Closes the cell box in the underside of a toy's base. Datum: middle of the opening at the floor's underside; y along the cells, z up; mm.

- Holds up three AA cells, 69 g. Opens only with a tool.
- Floor 1.3 thick. Opening 47.4 x 59.1, with a 7.2 wide ear ending round (13.5, 33.2); there a round pocket continues to z 3.3. Above the opening the cell box is 44.9 x 56.4 inside; the ledge that this leaves, at z 1.3, stops the plate.
- Past the edge at y -29.5, two pockets above the floor: x ±13, 6.4 wide, z 1.3 to 3.0, 2.8 deep. At the same width and height both also cut through the ledge, into the cell box.
- Past the other edge, a window 7.4 wide, y 29.5 to 35.1, widening to 10.6 over its last 2.8. The floor's top there is at z 1.6.
- Screw at the ear: 2.3 x 12, head 4.4 x 1.9, neck 1.6, thread on the last 5.2. Pilot hole from z 8.8. It must stay with the door.
- The table is 8.5 below. 200,000 a year.

The door has to close by hand, lock with a screw and keep that screw. I mould it in ABS, with the latch in one piece with the plate.

The plate is 47.0 x 58.7 x 1.3 mm, which leaves 0.2 mm all round. Two tabs, 6 mm wide, reach 1.8 mm over the floor at one end. At the other, a U-shaped latch 7 mm wide passes up through the window, and its barb catches 0.8 mm of floor. The U gives the spring more length than a straight tongue of the same height. A thumb tab stands 2 mm below the plate, clear of the table, and stops against the window's wider part once the barb is free.

In the ear, a 2 mm deep cup sinks the screw's head. The hole is 1.9 mm: the 2.3 mm thread is driven through it once, and the 1.6 mm neck then slides in it. The neck is 6.8 mm long, more than thread and ear floor together (6.5), so the screw leaves the base but not the door.

The part in CadQuery (millimetres):

```python
"""Battery door."""

import math
import cadquery as cq

DRAFT = 1
WALL = 1.3
PLAY = 0.2  # between moulded pieces
GLUE = 0.05  # trims the ear's cup and the thumb tab; nothing here is glued
CELL_L = 50.3
CONTACT_T = 0.38
DIMPLE_H = 0.8
SPRING_L = 4.2
BAY_W = 44.6
BAY_L = CELL_L + SPRING_L + DIMPLE_H + 2 * CONTACT_T  # at the roof
DOOR_W, DOOR_L = BAY_W + 2.4, BAY_L + 2.6
TAB_X, TAB_W, TAB_L, TAB_T = 13, 6, 2, 1.1
LATCH_W, LATCH_L, LATCH_H, LATCH_T, LATCH_BARB, LATCH_GAP, LATCH_SPLAY = 7, 5.6, 8.5, 1.3, 0.8, 0.6, 3
THUMB_W = 10
THUMB_H = 2
NAIL_RECESS = 0.3
EAR_X, EAR_Y, EAR_D, EAR_BORE, EAR_SINK = 13.5, DOOR_L / 2 + 3.9, 6.8, 4.7, 2
EAR_H = EAR_SINK + WALL
EAR_HOLE = 1.9


def lean(height, angle=DRAFT):
    return height * math.tan(math.radians(angle))


def make_door():
    edge, catch = DOOR_L / 2, WALL + PLAY
    door = cq.Workplane("XY").rect(DOOR_W, DOOR_L).extrude(WALL).edges("|Z").fillet(1)
    ear = cq.Workplane("XY").center(EAR_X, EAR_Y - EAR_D / 2).slot2D(2 * EAR_D, EAR_D, 90).extrude(WALL)
    door = door.union(ear)

    # cup in the ear, which sinks the screw's head and keeps the screw
    cup = cq.Solid.makeCone(EAR_D / 2 - GLUE, EAR_D / 2 - 2 * GLUE, EAR_SINK, pnt=cq.Vector(EAR_X, EAR_Y, WALL))
    ear_axis = cq.Workplane("XY", origin=(EAR_X, EAR_Y, 0))
    door = (
        door.union(cq.Workplane(obj=cup))
        .cut(ear_axis.circle(EAR_BORE / 2).extrude(EAR_SINK))
        .cut(ear_axis.circle(EAR_HOLE / 2).extrude(EAR_H))
    )

    # tabs that reach over the floor
    for way in (-1, 1):
        tab = (
            cq.Workplane("YZ", origin=(way * TAB_X, 0, 0))
            .polyline([
                (1.4 - edge, WALL), (1.2 - edge, catch + TAB_T), (0.4 - edge - TAB_L, catch + TAB_T),
                (-edge - TAB_L, catch + TAB_T - 0.4), (-edge - TAB_L, catch + PLAY / 2), (-edge, catch), (-edge, WALL),
            ])
            .close()
            .extrude(TAB_W / 2, both=True)
        )
        door = door.union(tab)

    # U-shaped latch, with a barb on its outer leg
    root, out = edge + LATCH_GAP, edge + LATCH_L
    splay, barb = lean(LATCH_H, LATCH_SPLAY), catch + NAIL_RECESS
    left, right, top = root + splay, out - splay, LATCH_H - 2
    middle, rise = (left + right) / 2, (right - left) / 2 - 0.05
    latch = (
        cq.Workplane("YZ")
        .moveTo(left, top)
        .lineTo(root, WALL)
        .lineTo(edge - 1, WALL)
        .lineTo(edge - 1, 0)
        .lineTo(root + LATCH_T, 0)
        .lineTo(left + LATCH_T, top)
        .threePointArc((middle, top + rise - LATCH_T), (right - LATCH_T, top))
        .lineTo(out - LATCH_T, 0)
        .lineTo(out, 0)
        .lineTo(out, barb)
        .lineTo(out + PLAY + LATCH_BARB, barb)
        .lineTo(out + PLAY + LATCH_BARB, barb + 0.3)
        .lineTo(out - splay / 2, barb + 2.6)
        .lineTo(right, top)
        .threePointArc((middle, top + rise), (left, top))
        .close()
        .extrude(LATCH_W / 2, both=True)
    )
    door = door.union(latch)
    cheeks = (
        cq.Workplane("XY", origin=(0, edge + LATCH_L / 2, -PLAY))
        .rect(LATCH_W + 0.1, 4 * LATCH_L)
        .extrude(LATCH_H + 1, taper=DRAFT)
    )
    above = cq.Workplane("XY", origin=(0, root - 0.1, WALL + PLAY)).box(
        2 * LATCH_W, 2 * LATCH_L, LATCH_H, centered=(True, False, False)
    )
    door = door.cut(above.cut(cheeks))

    # thumb tab, whose ends stop on the floor once the barb is free
    thumb_t = LATCH_T - GLUE
    thumb = cq.Workplane("XY", origin=(0, out - thumb_t, -THUMB_H)).box(
        THUMB_W, thumb_t, THUMB_H + WALL - PLAY, centered=(True, False, False)
    )
    return door.union(thumb)


result = make_door()
```
